This covers the underside of the wing's fixed inner part on the right, from 150 to 615 mm off the aircraft's centreline. Front and rear wings are alike, so 60 a year.

The leading edge is straight. The chord is 343 mm at the inner end and 303 mm at the outer. Depth below the chord line, in per cent of chord: 2.2 at 2%, 4.0 at 10%, 4.5 at 20%, 3.7 at 40%, 2.5 at 60%, 1.3 at 80%, nothing at the trailing edge.

Foam and end ribs back it almost to the trailing edge, and it meets the upper skin along both edges. A removable outer wing begins at 615 mm. Its M4 locking screw, with a 7 mm head, is turned from below at 595 mm out and 180 mm behind the leading edge. Expect 0.5% strain at 4 g, sunlight, and 60 °C when parked.

Tubes and foam carry the wing, so this skin has to give a true surface and some stiffness in twist. I form it from ASA, which stands sunlight, and finish it at 0.5 mm. At 0.5% strain the plastic sees about 11 MPa, far below its yield. One skin weighs roughly 80 g, and a second half millimetre would add as much again.

Vacuum forming suits 60 a year and this shape: the draw is only about 16 mm deep, and 3 degrees of draft at the nose lets the skin leave the form. It is then routed to its outline and painted.

The outer end stops 0.3 mm short of the joint, so the removable wing closes on the ribs and not on a skin edge. One 10 mm hole lets the locking screw's head and its key through.

The model, in CadQuery:

```python
"""Right lower stub skin."""

import math
import cadquery as cq

WING_WALL = 0.5
SEAM = 0.09  # half of the bond line between two half skins
SPAN, CENTRE_CHORD, TIP_CHORD, EDGE = 4000, 356, 184, WING_WALL  # EDGE: half of the trailing edge
FOIL = [(0, 0, 0), (0.5, 1.5, 1.15), (2, 3.1, 2.2), (5, 5.2, 3.2), (10, 7.5, 4), (20, 10.2, 4.5), (32, 11.4, 4.2), (40, 11.4, 3.7),
        (50, 10.4, 3.1), (60, 8.7, 2.5), (70, 6.6, 1.85), (80, 4.4, 1.25), (90, 2.2, 0.6), (100, 0, 0)]
ROOT_Y, JOINT_Y, JOINT_GAP, TIP_Y = 150, 615, 0.3, SPAN / 2
DOWEL_X = -180
LOCK_IN = 20
LOCK_ACCESS = 10
LOCK_Y = JOINT_Y - LOCK_IN


def between(rows, x):
    """The row at x, on curves that pass through the given rows and never overshoot them."""
    rates = [[(v - u) / (b[0] - a[0]) for u, v in zip(a, b)] for a, b in zip(rows, rows[1:])]
    slopes = [rates[0], *([2 * p * q / (p + q) if p * q > 0 else 0 for p, q in zip(a, b)] for a, b in zip(rates, rates[1:])), rates[-1]]
    k = max([0] + [i for i, row in enumerate(rows[:-1]) if row[0] <= x])
    h = rows[k + 1][0] - rows[k][0]
    t = (x - rows[k][0]) / h
    return [(1 + 2 * t) * (1 - t) ** 2 * a + t * (1 - t) ** 2 * h * p + t * t * (3 - 2 * t) * b + t * t * (t - 1) * h * q
            for a, b, p, q in zip(rows[k], rows[k + 1], slopes[k], slopes[k + 1])]


FOIL_ROWS = [(math.sqrt(row[0] / 100), row[1] / 100, row[2] / 100) for row in FOIL]


def chord(y):
    return CENTRE_CHORD + (TIP_CHORD - CENTRE_CHORD) * abs(y) / TIP_Y


def foil_point(y, t, face, inset=0):
    """On the upper (1) or lower (-1) face, where t is about the root of the share of the chord. The nose has 3 degrees of draft."""
    def outer(s):
        share = 0.01 * s + 0.99 * s * s
        return cq.Vector(-chord(y) * share, chord(y) * between(FOIL_ROWS, s)[1 if face > 0 else 2] + EDGE * share)
    along = (outer(t + 0.002) - outer(t - 0.002)).normalized()
    at = outer(t) - cq.Vector(along.y * (t < 1), -along.x) * inset
    return cq.Vector(at.x, y, face * (SEAM + at.y * (t > 0)))


def foil_edge(y, face, inset=0):
    ts = [k / 24 for k in range(25)]
    return cq.Edge.makeSpline([foil_point(y, t, face, inset) for t in ts], parameters=ts)


def closed(first, second):
    return cq.Wire.assembleEdges([
        first,
        cq.Edge.makeLine(first.endPoint(), second.endPoint()),
        second,
        cq.Edge.makeLine(second.startPoint(), first.startPoint()),
    ])


def wing_skin(y0, y1, face):
    sections = [closed(foil_edge(y, face), foil_edge(y, face, WING_WALL)) for y in (y0, y1)]
    return cq.Workplane(obj=cq.Solid.makeLoft(sections, True))


lock_access = (
    cq.Workplane("XY", origin=(DOWEL_X, -LOCK_Y, 0))
    .circle(LOCK_ACCESS / 2)
    .extrude(30, both=True)
)

result = wing_skin(-(ROOT_Y + SEAM), -(JOINT_Y - JOINT_GAP), -1).cut(lock_access)
```
